Each end of a massage bed stands on a foot that is bolted on late in assembly. Your piece joins the foot to the bed's floor plate, from below. Lengths are from the floor plate's end edge, outward positive.

The floor plate is 15 thick, with 12 mm holes for M10 at 95 either side of the middle, at -26 and -68. The foot's own plate, also 15 thick and level with it, starts at 4. A 6 mm web hangs under that plate with its near face at 72; it leans 1.2°, its lower edge nearer the bed, as the wall of the foot's plastic cover does. Your piece is welded to both. An end panel leaves an opening 312 wide.

The screws are turned from above, inside the cabinet, and nobody can reach a nut below. At worst 4.5 kN pushes the foot up at 209. We need 300 a year.

Only this piece bridges the 4 mm gap between the two plates, so it takes the foot's whole bending moment: 4.5 kN × 0.209 m = 940 N m. A flat S235 plate 260 wide and 15 thick has 9.75 cm³ and sees 96 MPa, against 235. It fits the 312 mm opening with 26 mm each side.

It reaches 91 mm under the floor plate and ends at the web, 163 mm in all, so it can be welded along the foot's plate and to the web. The four M10 threads are cut in the plate itself, because no nut can be held below. Its 15 mm give 1.5 diameters of thread. The inner pair sits 68 mm from the edge the plate levers on and carries about 6 kN a screw, which an M10 takes easily.

The outline is laser cut, the threads are cut in a jig, and the piece is powder coated with the foot, its threads plugged.

The part in build123d (millimetres):

```python
"""Foot tongue. Its y runs outward from the inner edge of the foot's plate, 4 outside the floor plate's end edge; its underside lies on z = 0."""

import math
from collections import namedtuple
from build123d import *

SHEET = 2  # all white panels
FLOOR_Z, FLOOR_T = 90, 15  # floor plate
NECK_L = 64
FOOT_SKIRT = 30
SPLICE_HALF, SPLICE_IN, SPLICE_BOLTS = 130, 95, [(x, y) for x in (-95, 95) for y in (-30, -72)]  # the tongue that bolts a foot under the floor plate
FOOT_WALL = 3
FORM_DRAFT = 1.2  # walls of the plastic covers lean in
PITCH = {2: 0.4, 2.5: 0.45, 3: 0.5, 4: 0.7, 5: 0.8, 6: 1, 8: 1.25, 10: 1.5, 12: 1.75}
UP, DOWN = (0, 0, 1), (0, 0, -1)
Bore = namedtuple("Bore", "at along d depth through tap sink bore ream pitch", defaults=(True, False, 0, None, False, None))


def frame(origin, z, x=None):
    return Plane(origin=origin, z_dir=z, x_dir=x).location


def tapped(at, along, m, depth, through=False, pitch=None):
    return Bore(tuple(at), tuple(along), m, depth, through, True, pitch=pitch or PITCH[m])


def pilot(hole):
    """Diameter and full-diameter depth of the drill that opens a hole."""
    if hole.tap:
        return round(hole.d - hole.pitch + 0.001, 2 if hole.d < 4 else 1), hole.depth + (0 if hole.through else 2 * hole.pitch)
    if hole.ream:
        return round(hole.d - 0.2, 1), hole.depth + (0 if hole.through else 1)
    return hole.d, hole.depth


def outline(corners, plane=Plane.XY):
    """A closed outline through corners (x, y) or (x, y, radius)."""
    turn = sum(a[0] * b[1] - a[1] * b[0] for a, b in zip(corners, [*corners[1:], corners[0]]))
    corners = list(corners if turn > 0 else corners[::-1])
    with BuildSketch(plane) as sketch:
        Polygon(*[c[:2] for c in corners], align=None)
        for x, y, *radius in corners:
            if radius and radius[0]:
                fillet(sketch.vertices().sort_by_distance((x, y, 0))[0], radius[0])
    return sketch.sketch


def drills(holes):
    """What the drills, taps and countersinks take away."""
    cuts = []
    for hole in holes:
        d, depth = pilot(hole)
        wall = [(hole.d / 2, -1)]
        if hole.sink:
            wall = [(hole.sink / 2, -1), (hole.sink / 2, 0), (hole.d / 2, (hole.sink - hole.d) / 2)]
        if hole.bore:
            wall = [(hole.bore[0] / 2, -1), (hole.bore[0] / 2, hole.bore[1]), (hole.d / 2, hole.bore[1])]
        if hole.through:
            wall += [(hole.d / 2, depth + 0.6), (0, depth + 0.6)]
        else:
            wall += [(hole.d / 2, hole.depth), (d / 2, hole.depth)][:2 * (hole.tap or hole.ream)] + [(d / 2, depth), (0, depth + 0.3 * d)]
        profile = Face(Wire.make_polygon([(r, 0, z) for r, z in [(0, -1), *wall]]))
        cuts.append(Solid.revolve(profile, 360, Axis.Z).moved(frame(hole.at, hole.along)))
    return cuts


def make_plate(shape, thickness, holes=()):
    with BuildPart() as piece:
        extrude(shape, thickness, dir=UP)
        if holes:
            add(drills(holes), mode=Mode.SUBTRACT)
    return piece.part


FOOT_LEAN = math.tan(math.radians(FORM_DRAFT))


def foot_wall(z):
    """How far the outside of a foot cover's wall stands inside its lowest edge."""
    return (z - FOOT_SKIRT) * FOOT_LEAN


WEB_Y = NECK_L + FOOT_WALL + foot_wall(FLOOR_Z)


def foot_tongue():
    return panel(oblong(-SPLICE_HALF, SPLICE_HALF, -SPLICE_IN, WEB_Y - FLOOR_T * FOOT_LEAN, 5), [], FLOOR_T, [tapped((x, y, FLOOR_T), DOWN, 10, FLOOR_T, True) for x, y in SPLICE_BOLTS])


def cut_outs(cuts, plane=Plane.XY):
    with BuildSketch(plane) as sketch:
        for cut in cuts:
            with Locations((cut.x, cut.y)):
                Circle(cut.w / 2) if cut.h is None else RectangleRounded(cut.w, cut.h, cut.r or 0.5)
    return sketch.sketch


def panel(corners, cuts, thickness=SHEET, holes=()):
    with BuildSketch() as flat:
        add(outline(corners))
        if cuts:
            add(cut_outs(cuts), mode=Mode.SUBTRACT)
    return flat.sketch, thickness, list(holes)


def oblong(x0, x1, y0, y1, r):
    return [(x0, y0, r), (x1, y0, r), (x1, y1, r), (x0, y1, r)]


result = make_plate(*foot_tongue())
```
